A sensor on a circuit board reads the angle of an actuator's hollow steel nut from a small magnet turning with it. Something has to hold that magnet on the nut's end. Datum: the nut's end face, z = 0, the nut toward +z.

- The nut's bore is 20 mm, its outside 25 mm. This end is later pushed through a bearing with a 25 mm bore.
- The screw inside comes as near as z = 4.
- The board's face is at z = -6; the magnet's face should be at z = -3.
- The magnet is 6 mm in diameter and 2.5 mm thick, and is glued.
- It turns at up to 4,000 rpm and must stay centred.
- The holder must not disturb the magnetic field. 200 a year.

Steel would draw the field away from the sensor, so the holder is aluminium, turned from 7075 bar in one chucking to keep spigot and magnet pocket on one axis.

A spigot of 19.95 mm, 3 mm long, is glued into the nut's bore and stops 1 mm short of the screw. A 23 mm flange, 3 mm thick, rests on the nut's end face. It sets the depth, and is 2 mm smaller than the bearing bore it has to pass.

The magnet lies in a 6.05 mm pocket, 2.5 mm deep, flush with the flange at z = -3. So it stands wholly outside the steel nut, with 3.5 mm of aluminium behind it. Glue alone is enough, as the plug carries no load but its own spin. It stays uncoated, which keeps the fits simple.

The part in CadQuery (millimetres):

```python
"""Thigh magnet plug."""

import cadquery as cq

LEAD_IN = 0.4
BOND = 0.05
MAGNET_D, MAGNET_H = 6, 2.5
PLUG_H = 3

nut_bore = 20

result = (
    cq.Workplane("XY")
    .circle((nut_bore + 3) / 2)
    .extrude(-3)
    .faces(">Z")
    .workplane()
    .circle((nut_bore - BOND) / 2)
    .extrude(PLUG_H)
    .faces(">Z")
    .edges()
    .chamfer(LEAD_IN)
    .faces("<Z")
    .workplane()
    .hole(MAGNET_D + BOND, MAGNET_H)
)
```
